Front half of an RJ45 cord coupler for dry rooms, UL 94 V-0. Sizes in mm from the front face's centre.

- Plug, tab down: opening 11.91 x 6.83, floor 4.1 down; notches 6.30 wide to 5.7 down, then 4.06; catch 2.4 deep, plug stopped at 8.5.
- Panel: 1.5 to 1.6 thick, front 8.1 deep; hole 14.7 wide, lower edge 8.05 down.
- Rear housing: meets it 15.0 deep, 14.7 x 16.2 outside, joined for good. Its tongue is 0.5 long, 13.44 wide, 7.47 down, with a 0.35 ridge. Its latch tip hangs 5.7 deep, 10.2 up, and sinks 2.
- Board: 11.9 x 0.8, from behind; underside 5.0 up, end 4.35 deep.
- Eight contact tips: 0.46 wide at 1.02 pitch, 1.7 deep, 3.2 up, rising 2.

Either cord may pull 50 N. We need 500,000 a year.

The tab's catch can't be cored from the mouth, so the part is injection moulded in PC-ABS V0 with a straight pull, parted at the joint. Steel from that side forms the catch, the board's guides and the comb. Walls draft by 0.5 degree, so the opening is true at the plug stops and 0.15 mm larger at the face.

A ramp 7.2 mm wide reaches 9.4 mm down, 1.35 mm past the hole's edge, and holds against a rearward pull. Two ribs, 16.4 mm over both, start 9.8 mm deep and bear on the panel's back. That leaves 1.7 mm for the panel.

The comb's slots are 0.56 mm wide, 0.05 a side over the tips, and lean 13 degrees to follow their swing. The board ends against posts 4.3 mm deep.

The rebate is 0.6 mm deep and clears the tongue by 0.03 mm. The 0.35 mm ridge melts into its floor as the seam shuts. The roof, about 8.0 mm up, leaves the latch room to sink, then stops it.

CAD program (FreeCAD, mm):

```python
"""Front housing."""

from math import radians, tan
import FreeCAD as App
import Part
from FreeCAD import Vector

LENGTH, SEAM = 32.7, 15.0
WIDTH, HEIGHT, CORNER = 14.7, 16.2, 0.4  # at the seam; with the draft the keystone face is 14.5 x 16 less 0.06, and clears a hole of 14.7
LABEL_W, LABEL_H, LABEL_Z, LABEL_DEPTH = 11.1, 3.1, 5.5, 0.3
DRAFT = 0.5  # in the sockets too, where the standard has 0.25
SHUT_OFF = 3  # the least lean of an edge along which the mould's halves shut on each other
BITE = 0.3  # how far an added feature reaches into its wall
LEAN = tan(radians(DRAFT))
SHUT_LEAN = tan(radians(SHUT_OFF))
SOCKET_W, SOCKET_H, FLOOR = 11.91, 6.83, -4.1  # at the plug stops
TAB_W, STEP, NOTCH_W, NOTCH_LIP = 6.3, -5.7, 4.06, -7.5
NOTCH_FLOOR, LIP_L = -6.8, 1.6
CATCH, MOUTH_CHAMFER = 2.4, 0.3
STOP, STOP_GAP, STOP_H = 8.5, 6.6, 2.0  # the plug's nose passes between the stops
PINS, PITCH = 8, 1.02
ROOF = FLOOR + SOCKET_H
FACE_WALL, SHELF, BAY = 1.4, 1.2, 10.0  # the socket ends at the bay
ROOM_W, CEILING, LANE_W, GUIDE_SPAN = 12.0, 6.65, 8.4, 10.5
COMB_LEAN, TOOTH, SLOT_W, SLOT_MOUTH, SLOT_LEAD = 13, 0.9, 0.56, 0.82, 0.25  # teeth this thin fill no higher
BOARD_L = 24.0
BOARD_T = 0.8
BOARD_UNDER = 5.0
BOARD_PLAY, FUNNEL_H, FUNNEL_L = 0.1, 0.6, 1.5  # play under it and along it, and the lead-in of its guides
BOARD_TOP, BOARD_STOP = BOARD_UNDER + BOARD_T, (LENGTH - BOARD_L - BOARD_PLAY) / 2
LIP = 0.6
SPIGOT_L = 0.5
MELT = 0.1
HOOK, PANEL_GAP = 8.1, 1.7
RIB_SPAN, RIB_L, RIB_H = 16.4, 1.5, 7.7
RAMP_W, RAMP_H, RAMP_LAND = 7.2, 1.3, 0.6
RAMP_L = 3.2
WITNESS, STRIP_FLARE, TONGUE = 0.03, 4, 3  # parting strips behind ribs and ramp: depth, flare, and their steel's height
AXIS = HEIGHT / 2 + RAMP_H
PIN_X = [(pin - (PINS - 1) / 2) * PITCH for pin in range(PINS)]  # pins 1 to 8 in front, 8 to 1 behind


def band(width, low, high):
    """A centred rectangle between two heights, as its limits in x and z."""
    return -width / 2, width / 2, low, high


def block(start, end, near, far=None):
    """A block from start to end, between the rectangles near and far. Without far it is straight."""
    left, right, low, high = near
    far_left, far_right, far_low, far_high = far or near
    return Part.makeWedge(left, start, low, far_low, far_left, right, end, high, far_high, far_right)


def prism(points, width):
    """A centred prism of the given width, drawn in y and z."""
    corners = [Vector(-width / 2, y, z) for y, z in points]
    return Part.Face(Part.makePolygon(corners + corners[:1])).extrude(Vector(width, 0, 0))


def rounded(shape):
    """The block with the edges between its front and rear rounded."""
    return shape.makeFillet(CORNER, [edge for edge in shape.Edges if edge.BoundBox.YLength > 0.01])


def drafted(start, end, width, low, high, gap=0, lean=LEAN):
    """A block from start to end whose walls lean out toward the rear. A gap parts it in two."""
    left, right = gap / 2 if gap else -width / 2, width / 2
    grown = (end - start) * lean
    half = block(
        start,
        end,
        (left, right, low, high),
        (left - grown, right + grown, low - grown, high + grown),
    )
    return half.fuse(half.mirror(Vector(0, 0, 0), Vector(1, 0, 0))) if gap else half


def socket_room():
    """The room of the plug's body, from the face to the bay."""
    flare = STOP * LEAN
    return drafted(0, BAY, SOCKET_W + 2 * flare, FLOOR - flare, ROOF + flare, lean=-LEAN)


def wedges():
    """Where the rooms for the contacts and the plug's tab open into the socket: the edges of rails and ledges lean apart"""
    rooms = []
    for start, width, wall, depth, out in ((FACE_WALL, LANE_W, ROOF, BITE, 1), (CATCH, TAB_W, FLOOR, FLOOR - STEP, -1)):
        ends = []
        for y in (start, BAY):
            flare = (y - start) * SHUT_LEAN
            in_socket, in_wall = flare - (STOP - start) * LEAN, depth + (y - start) * LEAN
            ends.append(band(width + 2 * flare, *sorted((wall - out * in_socket, wall + out * in_wall))))
        rooms.append(block(start, BAY, *ends))
    return rooms[0].fuse(rooms[1])


def parting_strips():
    """The rooms behind the two ribs and the ramp, which graze the walls and widen toward the seam."""
    rooms, rib_back = [], HOOK + PANEL_GAP + RIB_L
    for start, width, wall, turn in ((rib_back, RIB_H, WIDTH / 2, 90), (rib_back, RIB_H, WIDTH / 2, -90), (HOOK, RAMP_W, HEIGHT / 2, 180)):
        floor = wall - (SEAM - start) * LEAN - WITNESS
        ends = []
        for y in (start, SEAM):
            flare = (y - start) * tan(radians(STRIP_FLARE))
            ends.append(band(width + 2 * flare, floor - (y - start) * LEAN, wall + TONGUE + flare))
        room = block(start, SEAM, *ends)
        room.rotate(Vector(0, 0, 0), Vector(0, 1, 0), turn)
        rooms.append(room)
    return rooms


def comb():
    """A slot for each contact's tip, behind the face wall. It leans as the tip swings, which stays 0.6 deep in it at any lift"""
    side = [(SLOT_W / 2, 0), (SLOT_W / 2, TOOTH - SLOT_LEAD), (SLOT_MOUTH / 2, TOOTH)]
    slot = [(-x, y) for x, y in reversed(side)] + side
    end, back = LANE_W / 2 + BITE, BITE - FACE_WALL
    outline = [(end, TOOTH), (end, back), (-end, back), (-end, TOOTH)]
    outline += [(pin + x, y) for pin in PIN_X for x, y in slot]
    corners = [Vector(x, y, 0) for x, y in outline]
    teeth = Part.Face(Part.makePolygon(corners + corners[:1])).extrude(Vector(0, 0, CEILING - ROOF + 2 * BITE))
    teeth.Placement = App.Placement(Vector(0, FACE_WALL, ROOF), App.Rotation(Vector(1, 0, 0), -COMB_LEAN))
    return teeth.cut(socket_room().cut(wedges()))


def shell(length, lip):
    """What both housings share: one RJ45 socket, from its face at y = 0 to the seam."""
    slim = length * LEAN
    part = rounded(drafted(0, length, WIDTH - 2 * slim, slim - HEIGHT / 2, HEIGHT / 2 - slim))

    # Mouth: the plug's body, then the stepped notch whose shoulders catch its tab
    notch = [(0, 0), (0, lip), (LIP_L, NOTCH_FLOOR), (CATCH, NOTCH_FLOOR), (CATCH, 0)]
    part = part.cut(socket_room())
    part = part.cut(block(0, CATCH, band(TAB_W, STEP, 0)))
    part = part.cut(prism(notch, NOTCH_W))
    # every edge of the mouth but the notch's lip
    face = min(part.Faces, key=lambda face: face.CenterOfMass.y)
    mouth = [
        edge
        for edge in face.Edges
        if abs(edge.CenterOfMass.x) < WIDTH / 2 - CORNER
        and NOTCH_FLOOR < edge.CenterOfMass.z < HEIGHT / 2 - CORNER
    ]
    part = part.makeChamfer(MOUTH_CHAMFER, mouth)

    # Plug stops, between the ledges and the side walls
    part = part.fuse(drafted(STOP, BAY, SOCKET_W + 2 * BITE, FLOOR - BITE, FLOOR + STOP_H, gap=STOP_GAP))

    # Rooms cored from the joint side; they leave a guide under and over each edge of the board
    for start, width, gap, low, high in (
        (FACE_WALL, ROOM_W, GUIDE_SPAN, ROOF + SHELF, CEILING),  # over the rails
        (FACE_WALL, LANE_W, 0, ROOF - BITE, CEILING),  # for the contacts
        (BOARD_STOP, ROOM_W, 0, BOARD_UNDER - BOARD_PLAY, BOARD_TOP),  # for the board
        (CATCH, ROOM_W, 0, NOTCH_FLOOR, FLOOR - SHELF),  # under the ledges
        (BAY, ROOM_W, 0, NOTCH_FLOOR, CEILING),  # between the sockets
    ):
        grown = (start - CATCH) * LEAN
        part = part.cut(drafted(start, length, width + 2 * grown, low - grown, high + grown, gap=gap))
    funnel = prism(
        [
            (BAY, BOARD_UNDER - FUNNEL_H),
            (BAY, BOARD_TOP + FUNNEL_H),
            (BAY - FUNNEL_L, BOARD_TOP),
            (BAY - FUNNEL_L, BOARD_UNDER),
        ],
        GUIDE_SPAN,
    )
    return part.cut(funnel).cut(wedges()).fuse(comb()).removeSplitter()


part = shell(SEAM, NOTCH_LIP)
label = rounded(block(0, LABEL_DEPTH, band(LABEL_W, LABEL_Z - LABEL_H / 2, LABEL_Z + LABEL_H / 2)))
part = part.cut(label)

# Keystone stop ribs and fixed ramp
rib = (RIB_SPAN - WIDTH) / 2 + BITE
for x in (-RIB_SPAN / 2, RIB_SPAN / 2 - rib):
    part = part.fuse(Part.makeBox(rib, RIB_L, RIB_H, Vector(x, HOOK + PANEL_GAP, -RIB_H / 2)))
base = BITE - HEIGHT / 2
ramp = prism([(HOOK, base), (HOOK - RAMP_L, base), (HOOK - RAMP_LAND, -AXIS), (HOOK, -AXIS)], RAMP_W)
part = part.fuse(ramp)
for strip in parting_strips():
    part = part.cut(strip)

# Rebate for the weld's tongue
part = part.cut(block(SEAM - SPIGOT_L - MELT, SEAM, band(WIDTH - 2 * LIP, LIP - HEIGHT / 2, CEILING)))

result = part.removeSplitter()
Part.show(result)
```
